- The part covers the left half of a humanoid robot's head, from face to nape. A matching half covers the right.
- Datum: the neck's pivot, on the middle plane.
- Skull: a smooth, hard shell from 54 to 238.5 mm above the pivot. It is widest at 154 mm, with 82.5 mm to each side and 93 mm behind.
- Face: a hard visor begins at a plane 72 mm ahead of the pivot. A 7 mm cord trims the joint.
- Neck: a soft collar about 125 mm wide is sewn over the lower edge. Its top is about 18 mm above the pivot at the sides, 5 mm above it at the nape and 6 mm below it at the throat. Under the collar, the jacket's knitted neckline runs up to 4 mm above the pivot all round. It stretches as the head turns 80° each way.
- People touch it, and it is washed between rentals.
- The bare neck mechanism below the skull must not show.
- 100 a year.

A head is wide above and narrow at the neck: about 168 mm over the hood at its widest, 120 mm at the hem. A one-piece hood drawn over a form would have to be stretched to come off again. Split at the middle plane, each half only gets narrower toward the side, so it lifts off sideways.

The material is a knit, 1.5 mm thick. It is soft to the touch and can be washed, and drawing it over a head-shaped form gives it the skull's curves without darts. Its inside follows the skull, so it lies flat without padding.

The front edge ends at the visor's plane, 72 mm ahead, where the trim cord hides it. The hem runs down to 16 mm below the pivot, 70 mm below the skull's edge, and the form runs on below it. The last 20 mm go inside the jacket's neckline, which stretches over them. The edge on the middle plane is sewn to the other half.

A hem that met the neckline edge to edge, 4 mm above the pivot, would miss the collar by 10 mm at the throat and lap it by only 1 mm at the nape, so the neck would show in front when the head tips back. This one laps the collar by 10 mm at the throat and 21 mm at the nape. The collar is sewn to it all round, through the neckline, and the knit stretches as the head tips.

CAD program (FreeCAD, mm):

```python
"""Hood left. Heights count from the floor, with the neck's pivot at z = 1436; the face looks toward -y."""

import math
import FreeCAD as App
import Part
from FreeCAD import Vector

KNIT = 1.5
RING_POINTS = 24
FAR = 2000
HEAD_ROWS = [(1405, 60, -60, 58, 2.1), (1432, 60, -60, 58, 2.1), (1452, 62, -73, 59, 2.1), (1470, 66, -87, 61, 2.1), (1500, 73, -97, 68, 2.1), (1550, 81, -103, 88, 2.1), (1590, 84, -103, 95, 2.1),
             (1620, 80, -100, 90, 2.1), (1645, 67, -90, 76, 2.1), (1662, 48, -72, 55, 2.1), (1672, 26, -43, 27, 2), (1676, 6, -16, 0, 2)]
HOOD_Z = 1420  # the hem, 10 mm below the collar's top at the throat
FACE_Y = -72


def oval(z, x0, xm, x1, y0, ym, y1, n):
    """Points round a superellipse whose four quarters meet on x = xm and y = ym, evenly spaced."""
    points = []
    for k in range(RING_POINTS):
        turn = 2 * math.pi * (k + 0.5) / RING_POINTS + math.pi * 0.75
        c, s = math.cos(turn), math.sin(turn)
        r = (abs(c) ** n + abs(s) ** n) ** (-1 / n)
        points.append(Vector(xm + r * c * (x1 - xm if c > 0 else xm - x0), ym + r * s * (y1 - ym if s > 0 else ym - y0), z))
    return points


def hermite(a, b, p, q, t):
    return a * ((1 + 2 * t) * (1 - t) ** 2) + p * (t * (1 - t) ** 2) + b * (t * t * (3 - 2 * t)) + q * (t * t * (t - 1))


def even(rows, count):
    """Rows at even steps, on curves that pass through the given ones and never overshoot them."""
    steps = [math.hypot(b[0] - a[0], max(abs(v - u) for u, v in zip(a[1:], b[1:])) * 0.7) for a, b in zip(rows, rows[1:])]
    rates = [[(v - u) / h for u, v in zip(a, b)] for a, b, h in zip(rows, rows[1:], steps)]
    slopes = [rates[0], *([2 * p * q / (p + q) if p * q > 0 else 0 for p, q in zip(a, b)] for a, b in zip(rates, rates[1:])), rates[-1]]
    out = []
    for i in range(count):
        s, k = i * sum(steps) / (count - 1), 0
        while k < len(steps) - 1 and s > steps[k]:
            s, k = s - steps[k], k + 1
        out.append([hermite(a, b, p * steps[k], q * steps[k], s / steps[k]) for a, b, p, q in zip(rows[k], rows[k + 1], slopes[k], slopes[k + 1])])
    return out


def inset(rings, depth):
    """The rings of a surface that lies depth further in; the first and last stay flat."""
    out = []
    for i, ring in enumerate(rings):
        below, above = rings[max(i - 1, 0)], rings[min(i + 1, len(rings) - 1)]
        moves = [(ring[(j + 1) % len(ring)] - ring[j - 1]).cross(above[j] - below[j]).normalize() * -depth for j in range(len(ring))]
        if i in (0, len(rings) - 1):
            up = (ring[8] - ring[0]).cross(ring[16] - ring[0]).normalize()
            lift = sum(m.dot(up) for m in moves) / len(moves)
            moves = [m + up * (lift - m.dot(up)) for m in moves]
        out.append([p + m for p, m in zip(ring, moves)])
    return out


def closed_spline(points):
    curve = Part.BSplineCurve()
    curve.interpolate(Points=points, PeriodicFlag=True, Parameters=[float(k) for k in range(len(points) + 1)])
    return Part.Wire([curve.toShape()])


def lofted(rings, depth=0):
    # solid, not ruled, not closed, degree up to 8
    return Part.makeLoft([closed_spline(ring) for ring in inset(rings, depth)], True, False, False, 8)


def head_form(depth):
    return lofted([oval(z, -a, 0, a, y0, (y0 + y1) / 2, y1, n) for z, a, y0, y1, n in even(HEAD_ROWS, 24)], depth)


def panel(outer, inner, x=(-FAR, FAR), y=(-FAR, FAR), z=(-FAR, FAR)):
    """The wall between two forms, trimmed at its seams."""
    box = Part.makeBox(x[1] - x[0], y[1] - y[0], z[1] - z[0], Vector(x[0], y[0], z[0]))
    return outer.common(box).cut(inner)


result = panel(head_form(0), head_form(KNIT), (0, FAR), (FACE_Y, FAR), (HOOD_Z, FAR))
Part.show(result)
```
